This block anchors a card-edge connector and takes the backplane's guide post. Datum: post axis (x, z) and header floor (y, rearward); mm.
- Post 4.0 diameter, ending at y 18.5 in a 90° point; 50 N sideways, at worst through the front housing, from y 6.0.
- Card top at z -2.6, edge at y 10.15, thickness 1.0 to 3.2. Fix from beneath with a hand driver. Locate the connector before its tails, 1.2 long, reach their holes.
- Front housing's spigot, 4.1 x 4.8, centred at z 5.65, reaches y 12.7.
- That housing is open to the rear and the left: from y 6.85 (right of x 3.1, from y 7.7), between z -2.9 and 8.9, and left of x -3.15 from y 6.4, between z -3.15 and 9.15. Its roof ends at y 10.2, with a band above z 10.0 that goes on to y 12.7.
- A steel key, 0.3 x 0.9, drops through the housing at x -2.3, y 7.8 to 8.7. It must stop the housing moving forward.
- First contact plate has its near face at x 3.9; its 1.2 pegs, 0.7 long, sit at y 18.2, z 7.3 and y 21.4, z 4.6.
- Earthing clip at x 2.9, with two 0.84 holes at y 18.4, z ±1.1. Its 2.4 wide finger reaches forward to the post.
- Rear strip, 0.5 thick, at y 23.4, with a 1.0 x 1.9 slot at x -2.1, z 3.8.
- 70 °C, V-0; 200,000 a year.

Everything here serves one path: post to block to card. The bore is 4.2 mm at its mouth and tapers with 0.5° of draft, so it closes on the post as that goes home. A collar brings the mouth forward to y 9.0.

A 1.8 mm dowel, 1.5 mm long, enters the card before the 1.2 mm tails. With the dowel at y 12.6 and the screw at y 21.2, 50 N from y 6.0 puts up to 50 x 15.2 / 8.6 = 88 N on the dowel. That is about 115 MPa in bending, which glass-filled PPS stands. The 2.0 mm pilot for a 2.2 mm tapping screw sits in a solid back wall 4.4 mm thick.

A cheek on the left carries two catches that end at y 7.8, right in front of the key. Two pins take the clip and one stud the rear strip; all are staked hot.

PPS-GF40 is injection moulded, with the core leaving to the front. Slides form the seat, the right face and the top.

The part in CadQuery (millimetres):

```python
"""Guide block.

x runs from the middle of the connector's first column of contacts, and z from its middle row:
the post's axis, the brief's datum, is at x -4.8, z -3.0 here. y is the brief's.
"""

import math

import cadquery as cq

COL_PITCH = 1.9
DRAFT = 0.5
SLOPE = math.tan(math.radians(DRAFT))
LEAD_IN, FILLET = 0.15, 0.2
FIT, SLIP = 0.02, 0.05  # room above the clip; between the catches and the housing
PLAY = 0.1
SEAT_Z, STEP_Y = -5.6, 9.9  # the card's top face; the end of all that hangs below it, 0.25 short of the card's edge
LEFT = -8.6
BAND_CREST = 10.2
BAND_REAR = 12.7
BAND_Z = 7.85
GUIDE_X = -4.8
BORE_Z = -3.0
BORE_D = 4.2
SOCKET_Y = 6.85
SOCKET_Z = 5.9
CHEEK_Y, CHEEK_Z, CHEEK_SEAT = 6.4, 6.1, -7.95
STRIP = 0.175
WAFER_T = COL_PITCH - PLAY
WAFER_X = (-WAFER_T / 2, WAFER_T / 2)
REAR, REAR_CHAMFER, TOE_Y, TOE_Z = 23.4, 0.8, 24.5, -2.85
ROOF_Z = 6.9
PEGS = ((18.2, 4.3), (21.4, 1.6))
PEG_L = 0.7
PEG_HOLE_D = 1.3
BLOCK_LEFT, BLOCK_EDGE, TOP_GROOVE_W, TOP_GROOVE_DEPTH = -8.9, 0.4, 2.0, 0.9
BLOCK_RIGHT, BLOCK_FRONT = WAFER_X[1] - COL_PITCH, BAND_CREST + PLAY
HOLLOW_W, HOLLOW_Y, HOLLOW_Z = 4.0, 19.0, (0.3, 5.0)
COLLAR_Y, COLLAR_Z, CATCH_H, BLOCK_STUD_X = 9.0, -0.1, 2.0, -6.9
DOWEL, DOWEL_D, DOWEL_L = (-6.2, 12.6), 1.8, 1.5  # for a plain hole of 1.85 in the card, which it enters before the tails
SCREW_Y, PILOT_D, PILOT_L, PILOT_MOUTH_D = (HOLLOW_Y + REAR) / 2, 2.0, 9.5, 2.4
KEY_X = -7.1
KEY_T = 0.3
KEY_Y = 7.8
CLIP_X, CLIP_Y, CLIP_W, CLIP_TOP = -COL_PITCH, 18.4, 2.8, -0.7
FINGER_W = 2.4
FINGER_ROOT = 16.6
RIVETS, RIVET_D, RIVET_HEAD_D, RIVET_HEAD_H = [(CLIP_Y, BORE_Z + z) for z in (-1.1, 1.1)], 0.8, 1.4, 0.35
STIFFENER_T = 0.5
STUD_W, STUD_H, STUD_R, STUD_Z = 0.9, 1.8, 0.25, 0.8
STAKE_RIM, STAKE_T = 0.35, 0.55


def across(x):
    """Workplane with y and z as its axes; it extrudes to the right."""
    return cq.Workplane("YZ", origin=(x, 0, 0))


def facing(y, x=0, z=0):
    """Workplane with x and z as its axes; it extrudes to the front."""
    return cq.Workplane("XZ", origin=(x, y, z))


def span(plane, u, v):
    """A rectangle between two pairs of edges."""
    return plane.moveTo(sum(u) / 2, sum(v) / 2).rect(abs(u[1] - u[0]), abs(v[1] - v[0]))


def rounded(w, h, r):
    """A rectangle with rounded corners."""
    return cq.Sketch().rect(w, h).vertices().fillet(r)


def hollow(y):
    """Sketches the guide block's upper hollow as it is at y."""
    more = 2 * SLOPE * (HOLLOW_Y - y)
    return facing(y, GUIDE_X, sum(HOLLOW_Z) / 2).placeSketch(
        rounded(HOLLOW_W + more, HOLLOW_Z[1] - HOLLOW_Z[0] + more, 2 * FILLET)
    )


def rear_edge(top):
    """The stepped back that the wafers and the guide block share."""
    return [(TOE_Y, SEAT_Z), (TOE_Y, TOE_Z), (REAR, TOE_Z), (REAR, top)]


def stud():
    """It passes through the stiffener, and its end is staked hot into a head."""
    pin = facing(REAR, 0, STUD_Z).placeSketch(rounded(STUD_W, STUD_H, STUD_R)).extrude(-STIFFENER_T)
    head = (
        facing(REAR + STIFFENER_T, 0, STUD_Z)
        .placeSketch(rounded(STUD_W + 2 * STAKE_RIM, STUD_H + 2 * STAKE_RIM, STUD_R + STAKE_RIM))
        .extrude(-STAKE_T)
    )
    return pin.union(head)


def rivet():
    """A pin of the guide block that passes through the ground clip and is staked hot."""
    pin = across(CLIP_X - STRIP / 2).circle(RIVET_D / 2).extrude(STRIP)
    head = across(CLIP_X + STRIP / 2).circle(RIVET_HEAD_D / 2).extrude(RIVET_HEAD_H)
    return pin.union(head)


def make_guide_block():
    """It takes the post, the housing's spigot and the ground clip, and is pegged and screwed to the card."""
    right, front = BLOCK_RIGHT, BLOCK_FRONT

    # Body and cheek, with a groove along the top
    block = (
        across(BLOCK_LEFT)
        .polyline([
            (CHEEK_Y + PLAY, CHEEK_Z), (CHEEK_Y + PLAY, -CHEEK_Z), (STEP_Y - LEAD_IN, -CHEEK_Z), (STEP_Y, SEAT_Z),
            *rear_edge(ROOF_Z - REAR_CHAMFER), (REAR - REAR_CHAMFER, ROOF_Z), (front, ROOF_Z), (front, CHEEK_Z),
        ])
        .close()
        .extrude(right - BLOCK_LEFT)
    )
    envelope = (
        facing(CHEEK_Y)
        .polyline([
            (BLOCK_LEFT, -BAND_Z), (right + 1, -BAND_Z), (right + 1, ROOF_Z),
            (BLOCK_LEFT + BLOCK_EDGE, ROOF_Z), (BLOCK_LEFT, ROOF_Z - BLOCK_EDGE),
        ])
        .close()
        .extrude(CHEEK_Y - TOE_Y, taper=DRAFT)
    )
    block = block.intersect(envelope)
    more = SLOPE * (TOE_Y - CHEEK_Y)  # the groove is widest and deepest at the rear
    groove = span(
        facing(TOE_Y),
        (GUIDE_X - TOP_GROOVE_W / 2 - more, GUIDE_X + TOP_GROOVE_W / 2 + more),
        (ROOF_Z - TOP_GROOVE_DEPTH - more, ROOF_Z + 1),
    ).extrude(TOE_Y - CHEEK_Y, taper=DRAFT)
    block = block.cut(groove)
    seat = CHEEK_SEAT - PLAY
    block = block.cut(
        cq.Workplane("XY")
        .polyline([(seat, front), (right + 1, front), (right + 1, 0), (seat - SLOPE * front, 0)])
        .close()
        .extrude(BAND_Z, both=True)
    )
    block = block.cut(
        span(facing(BAND_REAR + PLAY), (BLOCK_LEFT, LEFT), (CHEEK_Z, BAND_Z)).extrude(BAND_REAR + PLAY - front)
    )

    # Two catches inside the cheek, behind which the retainer passes
    for side in (1, -1):
        block = block.union(
            span(
                facing(KEY_Y),
                (LEFT, KEY_X + KEY_T / 2),
                (side * (SOCKET_Z - SLIP - CATCH_H), side * (SOCKET_Z - SLIP)),
            ).extrude(KEY_Y - SOCKET_Y)
        )

    # The spigot's hollow, and the post's bore with a collar at its mouth
    block = block.cut(hollow(front).extrude(front - HOLLOW_Y, taper=DRAFT))
    block = block.union(
        span(facing(front), (LEFT, right), (SEAT_Z, COLLAR_Z)).extrude(front - COLLAR_Y, taper=DRAFT)
    )
    block = block.cut(
        facing(COLLAR_Y, GUIDE_X, BORE_Z).circle(BORE_D / 2).extrude(COLLAR_Y - HOLLOW_Y, taper=DRAFT)
    )
    block = (
        block.copyWorkplane(facing(COLLAR_Y))
        .pushPoints([(GUIDE_X, BORE_Z)])
        .cskHole(BORE_D - 2 * PLAY, BORE_D + 2 * LEAD_IN, 90, depth=1)
    )

    # From the right: the clip's bed and pins, its finger's window, and the holes for a wafer's pegs
    for x, y, z in (
        (CLIP_X - STRIP / 2, (FINGER_ROOT, CLIP_Y + CLIP_W / 2 + PLAY), (SEAT_Z, CLIP_TOP + FIT)),
        (GUIDE_X, (front, FINGER_ROOT + FILLET), [BORE_Z + side * (FINGER_W / 2 + LEAD_IN) for side in (-1, 1)]),
    ):
        block = block.cut(span(across(x), y, z).extrude(right - x))
    for y, z in RIVETS:
        block = block.union(rivet().translate((0, y, z)))
    block = block.copyWorkplane(across(right)).pushPoints(PEGS).hole(PEG_HOLE_D, PEG_L)

    # From below: the screw's pilot with its lead-in, and the dowel
    block = block.cut(
        cq.Workplane("XY", origin=(GUIDE_X, SCREW_Y, SEAT_Z)).circle(PILOT_D / 2).extrude(PILOT_L, taper=DRAFT)
    )
    block = (
        block.copyWorkplane(cq.Workplane("YX", origin=(GUIDE_X, SCREW_Y, SEAT_Z)))
        .pushPoints([(0, 0)])
        .cskHole(PILOT_D - 2 * PLAY, PILOT_MOUTH_D, 30, depth=1)
    )
    dowel = (
        cq.Workplane("XY", origin=(*DOWEL, SEAT_Z))
        .circle(DOWEL_D / 2)
        .extrude(-DOWEL_L)
        .faces("<Z")
        .chamfer(2 * LEAD_IN)
    )
    block = block.union(dowel)
    return block.union(stud().translate((BLOCK_STUD_X, 0, 0)))


result = make_guide_block()
```
